- Turning plate on a driverless truck's lift; a loaded shelf rack rests on it.
- Datum: centre of the slewing ring's top face, which is 304 mm across, with eight M8 threads, 18 deep, on a 286 mm circle.
- Rack: 525 kg with its goods, centred within 75 mm. Most of it comes down through posts at (±200, ±170), onto a bonded rubber ring, 320 to 556 mm across.
- The fixed cover round it has a 568 mm opening; no finger may fit in the gap.
- A 2 mm sheet skirt is welded under the rim.
- A camera below looks up through the centre, past a clear pane of 132 x 3 mm that must end flush.
- An M8 bolt at radius 225 marks the home position for a sensor below.
- Four M8 eye bolts are to lift the truck from here.
- 300 a year.

The rack's posts stand 262 mm from the centre, but the ring supports the plate only to 152 mm. That overhang sets the thickness. 5.15 kN x 110 mm, spread over the ring's 955 mm circumference, gives 36 MPa in a 10 mm plate. An off-centre load raises this to about 57, and directly inside a post it may double. 6061-T6 yields at about 240 MPa, so 10 mm is enough, at a third of steel's weight.

The plate is laser cut to 560 mm, which leaves a 4 mm gap to the cover. Eight countersunk M8 screws end flush, as nothing may stand up under the rack.

The camera looks through a 120 mm hole. A milled rebate, 132.4 mm wide and 3 mm deep, holds the pane flush on a 6 mm ledge. The home bolt has its own M8 thread, and four more on a 240 mm circle take the eye bolts.

The part in build123d (millimetres):

```python
"""Top plate."""

import math
from build123d import *

SLEW_PCDS = (234, 286)
PLATE_D = 560
PLATE_T = 10
PLATE_HOLE = 120
PLATE_SINK = 18
PANE_D, PANE_T, PANE_PLAY, HOIST_PCD = 132, 3, 0.4, 240  # window over the upward camera; four M8 threads for eye bolts
HOME_X = -225
CLEAR = {3: 3.4, 4: 4.5, 5: 5.5, 6: 6.6, 8: 9}  # ISO 273 clearance holes


def polar(radius, angle):
    return radius * math.cos(math.radians(angle)), radius * math.sin(math.radians(angle))


def ring_of(diameter, count, start=0):
    return [polar(diameter / 2, start + 360 * k / count) for k in range(count)]


with BuildPart() as plate:
    with BuildSketch():
        Circle(PLATE_D / 2)
        Circle(PLATE_HOLE / 2, mode=Mode.SUBTRACT)
        with Locations((HOME_X, 0), *ring_of(HOIST_PCD, 4, 45)):  # M8 for the home flag and the eye bolts
            Circle(4, mode=Mode.SUBTRACT)
    extrude(amount=PLATE_T)
    with Locations((0, 0, PLATE_T)):
        Hole((PANE_D + PANE_PLAY) / 2, PANE_T)
        with PolarLocations(SLEW_PCDS[1] / 2, 8, 22.5):
            CounterSinkHole(CLEAR[8] / 2, PLATE_SINK / 2, PLATE_T, 90)

result = plate.part
```
